A hand-pushed trolley runs between two overhead rails, and this part is half of one; a second, identical half is welded to its back. The finished rail rests on two cross beams, 150 mm wide, at 3,280 mm centres. The trolley's 115 mm wheels run inside the rail on its lower ledge, with their treads 26 to 50 mm from the rail's centre plane, and rollers press up against the ledge from below.

One wheel brings up to 10 kN, and the whole rail up to 15 kN at mid-span. End stops are held by two M12 bolts each, 20 mm from the rail's end, one above the other at 40 mm pitch, centred 115 mm above its underside. Indoors; eight halves a year.

The wheel stands out on the ledge, so the ledge's root decides the thickness. From the tread's middle to the web is 26 mm. If 60 mm of flange shares the load, 10 kN x 26 mm on a 12 mm flange gives about 180 MPa. At 8 mm it would be over 400 MPa, beyond even S355. So I choose S355 and 12 mm.

The half is a channel, 50 mm wide and 200 mm high. That leaves 176 mm between the flanges for the wheel, and the welded pair sees 38 MPa at mid-span and sags 1.6 mm.

Sawn to 3,440 mm, it reaches 80 mm past each support's centre, across the beam's full width. The 13.5 mm holes for the stops are drilled only after both halves are welded and straightened, so that they line up.

CAD program (FreeCAD, mm):

```python
"""Rail."""

import FreeCAD as App
import Part
from FreeCAD import Vector

CLEAR = {4: 4.5, 5: 5.5, 6: 6.6, 8: 9, 10: 11, 12: 13.5, 16: 18, 24: 26}
RAIL_H, RAIL_W, RAIL_T, RAIL_L = 200, 100, 12, 3440
RAIL_Z = 3635
RAIL_STOP, RAIL_STOP_Z, RAIL_STOP_BOLTS = (60, 40, 70), 3650, 40  # bolted, so that the trolley rolls on and off at the open rear end


def channel(size):
    """A channel's section: flange, height, wall. Its back lies on x = 0."""
    w, h, wall = size
    points = [(0, -h / 2), (w, -h / 2), (w, wall - h / 2), (wall, wall - h / 2), (wall, h / 2 - wall), (w, h / 2 - wall), (w, h / 2), (0, h / 2)]
    return Part.Face(Part.makePolygon([Vector(x, 0, z) for x, z in points + points[:1]]))


def make_rail():
    """Half of a rail, from the middle of its height and length: its underside lies at z = -100. RAIL_Z (this middle) and RAIL_STOP_Z are heights above the floor."""
    section = channel((RAIL_W / 2, RAIL_H, RAIL_T))
    rail = section.translated(Vector(0, -RAIL_L / 2, 0)).extrude(Vector(0, RAIL_L, 0))
    end = (RAIL_L - RAIL_STOP[1]) / 2
    z = RAIL_STOP_Z - RAIL_Z
    holes = [
        Part.makeCylinder(CLEAR[12] / 2, RAIL_T, Vector(0, y, z + dz), Vector(1, 0, 0))
        for y in (-end, end)
        for dz in (-RAIL_STOP_BOLTS / 2, RAIL_STOP_BOLTS / 2)
    ]
    return rail.cut(holes)


result = make_rail()
Part.show(result)
```
